Please design the tray that a drone's battery is strapped to. Datum: middle of the wing's trailing edge, at the height of the elevon axis; x left, y aft, z up.

The pack weighs 1.15 kg and is 76 wide, 136 long and 57 high. It lies on a 2 mm foam mat from y = -259.6 to -123.6, with its underside at z = -13. Foam behind it takes rearward loads. The tray takes 34 N up or down at 3 g, and 23 N toward the nose. Two 16 mm straps go round pack and tray at y = -240 and -165. The pack's two leads, 4 mm thick, leave its front at x = 4, z = 17 and 28.

Below are four posts with M3 threads, at x = ±28, y = -220 and -138, z = -18. An electronics shelf ends at y = -263.5, and the unit on it reaches z = 12.6.

The power plug, 40 x 10 x 21, lies along x, with its middle at x = 0, at y = -286 with its underside at z = 24. It must be held there, and come free by hand. Crews change the battery several times a day. 100 trays a year.

A floor, a stop and a spring clip at different heights would be three pieces in sheet. Printed in PA12 they are one, and nylon is tough enough for a clip that is used daily.

The floor is 3 mm thick and 80 mm wide, with three windows of 44 x 35 mm to save mass. Notches in its edges, 17 mm long, keep the straps from creeping. Four countersunk screws leave the top flat for the mat.

The front stop is 60 mm wide, 22 mm high and 2.4 mm thick. The pack's weight is centred above it, so I take the 23 N at its top edge: 506 N mm / 58 mm³ is about 9 MPa. Its front face is at y = -262.5, 1 mm short of the shelf.

From the stop a bracket reaches forward at z = 22 to 24, above the electronics, with a gusset beneath. On it stand two barbed arms, 14 mm long, that snap over the plug. The barbs reach 0.5 mm over it. With flat undersides they would lock, and a straight pull couldn't free it, so these slope at 45°, from 21.1 mm above the bracket at the arm to 21.7 mm at the barb's tip. The lead-in above starts at 22.1 mm, which leaves the tip 0.4 mm high. About 3 N frees the plug, while its own 15 g pull with under 0.5 N at 3 g.

The bracket's upright is 27 mm wide and 2.4 mm thick above the stop, from x = -30 to -3, which keeps it clear of the pack's leads. A thumb that presses the plug home with 30 N bends it with 30 x 24.7 = 741 N mm; over 25.9 mm³ that is 29 MPa, and printed PA12 breaks at about 48 MPa. An upright only as wide as the clip, 14 mm, would see 55 MPa and could break.

CAD program (CadQuery, mm):

```python
"""Battery tray. In the airframe's coordinates. The straps lie ready under it; its front wall stops the pack and carries the plug's clip."""

import cadquery as cq

SKIN = 1.0
BULKHEAD_Y = -117.6
FIT = 0.2  # play of the plug between the clip's arms
BATTERY = (76, 136, 57)
PAD = (64, 34, 6)
BATTERY_Y = BULKHEAD_Y - PAD[2] - BATTERY[1] / 2
TRAY_Z, TRAY_T, TRAY_X, TRAY_YS = -18, 3, 28, (-220, -138)  # the pack rides high, to bring the centre of mass toward the thrust line
TRAY_WALL, STRAPS, STRAP_W = (60, 2.4, 22), (-240, -165), 16  # the stop in front of the pack: width, thickness, height
BATTERY_FRONT = BATTERY_Y - BATTERY[1] / 2
BATTERY_PLUG, BATTERY_PLUG_AT = (40, 10, 21), (0, -286, 24)  # XT90 pair, in a clip just under the main hatch
CLIP_L, CLIP_WALL, CLIP_BARB = 14, 1.4, 0.5
CLEARANCE = {2: 2.4, 2.5: 2.9, 3: 3.4, 4: 4.5}
SUNK_HEAD = {2: 4.48, 2.5: 5.6, 3: 6.72}  # ISO 10642


def around(middle, size):
    return middle - size / 2, middle + size / 2


def block(x, y, z):
    """A box between two values on each axis."""
    middle = tuple(sum(pair) / 2 for pair in (x, y, z))
    return cq.Workplane("XY", origin=middle).box(*(abs(b - a) for a, b in (x, y, z)))


def plug_clip(size):
    """Two barbed arms on a foot, for a pair of plugs that lies along x on z = 0. The barbs slope below too, so that a pull frees the plugs."""
    half, high = size[1] / 2 + FIT / 2, size[2] + FIT / 2
    arm = [
        (half + CLIP_WALL, -2),
        (half + CLIP_WALL, high + 2),
        (half + 0.4, high + 2),
        (half - FIT / 2 - CLIP_BARB, high + 1),
        (half - FIT / 2 - CLIP_BARB, high + FIT / 2 + CLIP_BARB),
        (half, high),
        (half, 0),
    ]
    other_arm = [(-y, z) for y, z in reversed(arm)]
    return cq.Workplane("YZ").polyline(arm + other_arm).close().extrude(CLIP_L / 2, both=True)


TRAY_SEATS = [(x, y) for y in TRAY_YS for x in around(0, 2 * TRAY_X)]

(wide, thick, high), (_, plug_y, plug_z), top = TRAY_WALL, BATTERY_PLUG_AT, TRAY_Z + TRAY_T
front, back = BATTERY_FRONT - 0.5, BATTERY_FRONT + BATTERY[1] - 1

floor = cq.Workplane("XY", origin=(0, (front - thick + back) / 2, TRAY_Z))
windows = floor.rarray(1, 42, 1, 3).rect(44, 35).extrude(TRAY_T).edges("|Z").fillet(6)
strap_slots = (
    cq.Workplane("XY", origin=(0, 0, TRAY_Z))
    .pushPoints([(s * (BATTERY[0] / 2 + 2), y) for s in (1, -1) for y in STRAPS])
    .rect(4, STRAP_W + 1)
    .extrude(TRAY_T)
)
gusset = (
    cq.Workplane("YZ", origin=(-CLIP_L / 2 - 3, 0, 0))
    .polyline([(front, plug_z - 1), (plug_y, plug_z - 1), (front, plug_z - 10)])
    .close()
    .extrude(SKIN, both=True)
)

tray = (
    cq.Workplane("XY", origin=(0, (front - thick + back) / 2, TRAY_Z))
    .rect(BATTERY[0] + 4, back - front + thick)
    .extrude(TRAY_T)
    .edges("|Z")
    .fillet(4)
    .cut(windows)
    .cut(strap_slots)
    .union(block(around(0, wide), (front - thick, front), (top, top + high)))
    .union(block((-wide / 2, -3), (front - thick, front), (top, plug_z)))  # wider than the clip, to bear the thumb that presses the plug home
    .union(block((-CLIP_L - 3, -3), (plug_y, front), (plug_z - 2, plug_z)))
    .union(gusset)
    .union(plug_clip(BATTERY_PLUG).translate((-CLIP_L / 2 - 3, plug_y, plug_z)))
    .copyWorkplane(cq.Workplane("XY", origin=(0, 0, top)))
    .pushPoints(TRAY_SEATS)
    .cskHole(CLEARANCE[3], SUNK_HEAD[3], 90, depth=TRAY_T)
)

result = tray
```
